The robot's head is raised by a lead screw that passes through the hull's lid. This housing holds the screw's bearings and hangs its motor inside the hull. One per robot, 20 a year.

Zero is the lid's underside, up positive. The lid is 4 mm thick and may have a 32.3 mm hole.
- Two 608 bearings (8 × 22 × 7) on the screw: 1 to 8, and -10 to -3.
- Shaft seal, 22 mm outside, 5 wide: from 8.5 up.
- A nut on the screw below the lower bearing; the screw ends at -31.
- Motor: 60 mm face, 27.9 mm spigot 2 high, four M3 screws on a 25 mm radius, shaft 17 long. Leave 2 mm between the shaft ends.
- Coupling: 20 mm across, with radial set screws at -39 and -24.

The screw pushes or pulls with up to 500 N. The lid's top is wet.

Everything here shares one axis, so it is a turned part. 6061 bar is light and stiff enough for 500 N.

The length follows from the shafts: 31 + 2 + 17 puts the motor's face 50 mm below the lid. A 28 mm bore there centres the motor's spigot and clears the coupling. Two 8 mm holes in one side let a key reach the set screws.

A 4 mm land with an 18 mm bore stands between the bearings. The upper bearing rests on it when the screw is pushed down, the lower one when it is pulled up, so the same land takes both directions. The seats are bored 0.01 mm under size for a light press. Bearing and seal are both 22 mm outside, so one straight bore serves both.

A 32 mm pilot passes through the lid and stands 9.5 mm above it, which lifts the seal out of standing water. Four M4 threads on a 23 mm radius fasten the 60 mm shoulder under the lid. Metal on metal, water would run through the 0.15 mm gap round the pilot, and through the screw holes, into the hull. So the housing is fitted with flange sealant all over the shoulder's face, which closes both; the threads below are blind. The sealant is renewed whenever the housing comes off the lid.

The part in build123d (millimetres):

```python
"""Thrust housing. z is the height above the floor; the lid's underside, the brief's zero, lies at z = 247."""

import math
from functools import cache
from build123d import *

def sin(degrees):
    return math.sin(math.radians(degrees))


def cos(degrees):
    return math.cos(math.radians(degrees))


def ring(radius, count, start=0, centre=(0, 0)):
    """Points evenly spaced on a circle."""
    return [(centre[0] + radius * cos(start + 360 * k / count), centre[1] + radius * sin(start + 360 * k / count)) for k in range(count)]


X, Y, Z = Vector(1, 0, 0), Vector(0, 1, 0), Vector(0, 0, 1)
DOWN = (Align.CENTER, Align.CENTER, Align.MAX)
PITCH = {3: 0.5, 4: 0.7, 5: 0.8, 6: 1, 8: 1.25}
FOAM_FITTED = 2
B608 = (8, 22, 7)
TIGHT_SMALL = 0.01
HULL_TOP = 245
LID_Z = HULL_TOP + FOAM_FITTED
SCREW_SEAL = (12, 22, 5)
THRUST_D, THRUST_L, THRUST_PILOT, THRUST_LAND, THRUST_BORE = 60, 50, (32, 8), 4, 28
THRUST_SCREWS, LIFT_MOTOR_SCREWS = ring(23, 4, 45), ring(25, 4)
COUPLING_SCREWS = (208, 223)


def half_section(*points):
    """Half the section of a turned piece, through (radius, z) or (radius, z, chamfer)."""
    v, out = [Vector(p[:2]) for p in points], []
    for before, p, after, point in zip(v[-1:] + v, v, v[1:] + v[:1], points):
        out += [p + (q - p).normalized() * point[2] for q in (before, after)] if len(point) > 2 else [p]
    return Plane.XZ * Face(Wire.make_polygon(out))


def on(origin, way=Z, across=None):
    """A place whose z points along way."""
    way = Vector(way)
    return Plane(Vector(origin), across or (Y if abs(way.X) > 0.99 else X - way * way.X), way).location


def radial(turn, radius, z):
    """A place on an upright tube that faces outward, with its x upright."""
    return on((radius * cos(turn), radius * sin(turn), z), (cos(turn), sin(turn), 0), Z)


def hole(d, depth):
    """A hole from each current location, against its z."""
    Cylinder(d / 2, depth, align=DOWN, mode=Mode.SUBTRACT)


def tapped(d, depth):
    """A blind thread, with its core drilled three pitches deeper."""
    hole(d, depth)
    hole(round(d - PITCH[d], 1), depth + 3 * PITCH[d])


THRUST_BEARINGS = (LID_Z + THRUST_PILOT[1] - B608[2], LID_Z + THRUST_PILOT[1] - 2 * B608[2] - THRUST_LAND)
LIFT_MOTOR_Z = LID_Z - THRUST_L
SEAL_SLEEVE_Z = THRUST_BEARINGS[0] + B608[2]
SCREW_SEAL_Z = SEAL_SLEEVE_Z + 0.5


@cache
def make_thrust_housing():
    seat, outside, top = (B608[1] - TIGHT_SMALL) / 2, THRUST_D / 2, SCREW_SEAL_Z + SCREW_SEAL[2]
    upper, lower = THRUST_BEARINGS
    with BuildPart() as p:
        revolve(half_section((THRUST_BORE / 2, LIFT_MOTOR_Z, 0.5), (outside, LIFT_MOTOR_Z, 0.5), (outside, LID_Z, 0.5), (THRUST_PILOT[0] / 2, LID_Z), (THRUST_PILOT[0] / 2, top, 0.5), (seat, top, 0.5), (seat, upper),
                             (9, upper), (9, lower + B608[2]), (seat, lower + B608[2]), (seat, lower, 0.5), (THRUST_BORE / 2, lower)), Axis.Z)
        with Locations(*((x, y, LID_Z) for x, y in THRUST_SCREWS)):  # flange sealant all over this face closes the pilot's gap and the screw holes
            tapped(4, 10)
        with Locations(*(on((x, y, LIFT_MOTOR_Z), -Z) for x, y in LIFT_MOTOR_SCREWS)):
            tapped(3, 8)
        with Locations(*(radial(45, outside, z) for z in COUPLING_SCREWS)):  # ways to the coupling's screws
            Hole(4, 20)
    return p.part


result = make_thrust_housing()
```
